At a robot's shoulder, a servo motor drives a reducer through a cast wall. This part joins motor to casting and closes the reducer's grease room. The datum is the joint axis and the floor of the casting's well.

- Well: bore 290, 14 deep; six M10 threads on a 264 circle, the first one level with the axis.
- Three pockets with the reducer's screws open into the well's floor between radii 70 and 118, each 64 degrees wide: two centred 30 degrees above level, one straight below the axis. They hold grease and must be covered.
- Grease outlet: an 11 mm hole in the floor, 104 above the axis, to be closed with an M10 screw plug.
- Motor: 27 kg, flange 180 square, spigot 114.3 x 3, four M12 screws on a 200 circle at 45 degrees. Its flange face lies 20 from the floor.
- The input gear's hub, 50 across, passes through and is sealed by a 50 x 72 x 8 lip seal.
- Reaction torque: 72 N m at peak.

Well, seal and motor spigot must share one axis, so this is a turned disc with all three diameters on it. Aluminium 6061 is enough: 72 N m shared by six M10 screws is a light load.

The outside is 289.9, which centres the disc in the well with 0.1 of play. The bore has three steps. The 114.3 recess is 5 deep, so the 3 mm spigot never bottoms. The 72 seat is 10 deep for the 8 mm seal. A sharp mouth could cut the seal's rim as it is pressed in, so a lead-in 1 mm long at 20 degrees opens it to 72.7. That leaves 9 mm of straight bore for the seal. A 5 mm web with a 60 bore backs the seal and leaves 5 mm round the hub.

The 20 mm thickness gives the M12 motor screws thread through the full plate. The upper two of these holes open into grease pockets, so the screws go in with threadlocker, which also seals the threads. The M10 screws sit outside the pockets, with their heads sunk 1 mm below the face. The M10 plug hole at 104 mm lies above the motor's flange, which ends at 90, so it can be opened with the motor in place.

CAD program (FreeCAD, mm):

```python
"""Motor adapter. z runs from the well's floor toward the motor, on the joint axis; -y is up, so the plug hole lies at y = -104."""

import math
import FreeCAD as App
import Part
from FreeCAD import Vector


def circle_of(r, count, first=0.0):
    """Points on a bolt circle."""
    turns = [math.radians(first + k * 360 / count) for k in range(count)]
    return [(r * math.cos(a), r * math.sin(a)) for a in turns]


def both_sides(points):
    """The points and their mirror images, in the order of an outline."""
    return [*points, *[(x, -y) for x, y in reversed(points)]]


CLEARANCE = {3: 3.4, 4: 4.5, 5: 5.5, 6: 6.6, 8: 9, 10: 11, 12: 13.5, 16: 17.5, 20: 22}
COUNTERBORE = {4: 8, 5: 9.5, 6: 11, 8: 15, 10: 18, 12: 19.5, 16: 26}
WELL_D = 290
ADAPTER_T, ADAPTER_SCREWS = 20, circle_of(132, 6)
L_OUTLET = [(0, 104)]  # the grease leaves on the far side of the reducer from its nipple
BIG_MOTOR = dict(spigot=114.3, circle=200)
SEALS = {"Input": (50, 72, 8)}


def turned(profile):
    """Revolves a profile of (radius, level)."""
    points = [Vector(r, 0, z) for r, z in profile]
    face = Part.Face(Part.makePolygon([*points, points[0]]))
    return face.revolve(Vector(0, 0, 0), Vector(0, 0, 1), 360)


def drilled(points, level, d, depth):
    return [Part.makeCylinder(d / 2, depth, Vector(x, y, level - depth)) for x, y in points]


def counterbored(points, level, m, above, below):
    """Clearance holes below the screws' seats, and room for the heads above them."""
    return drilled(points, level + above, COUNTERBORE[m], above) + drilled(points, level + above, CLEARANCE[m], above + below)


def motor_screws(motor):
    return circle_of(motor["circle"] / 2, 4, 45)


def stepped(start, *steps, c=0.5):
    """An outside of (diameter, end), with a chamfer at both ends."""
    line = [p for (d, end), low in zip(steps, [start, *[s[1] for s in steps]]) for p in ((d / 2, low), (d / 2, end))]
    (r0, z0), (r1, z1) = line[0], line[-1]
    return [(r0 - c, z0), (r0, z0 + abs(c)), *line[1:-1], (r1, z1 - abs(c)), (r1 - c, z1)]


def hollow(start, *steps):
    return stepped(start, *steps, c=-0.5)


def lathe_body(outside, bore):
    # A single step repeats no corner, but its straight side is listed by both ends
    return turned([*outside, *bore[::-1]])


outside = [(WELL_D / 2 - 1.05, 0), (WELL_D / 2 - 0.05, 1), (WELL_D / 2 - 0.05, ADAPTER_T - 1), (WELL_D / 2 - 1.05, ADAPTER_T)]
plate = lathe_body(outside, hollow(0, (60, ADAPTER_T - 15), (72, ADAPTER_T - 5), (BIG_MOTOR["spigot"], ADAPTER_T)))
seat, mouth = SEALS["Input"][1] / 2, ADAPTER_T - 5
# The seal's lead-in, 1 long at 20 degrees
plate = plate.cut(Part.makeCone(seat, seat + math.tan(math.radians(20)), 1, Vector(0, 0, mouth - 1)))
plate = plate.cut(counterbored(ADAPTER_SCREWS, ADAPTER_T - 11, 10, 11, 10))
plate = plate.cut(drilled(motor_screws(BIG_MOTOR), ADAPTER_T, 12, ADAPTER_T))
plate = plate.cut(drilled(both_sides(L_OUTLET)[1:], ADAPTER_T, 10, ADAPTER_T))

result = plate.removeSplitter()
Part.show(result)
```
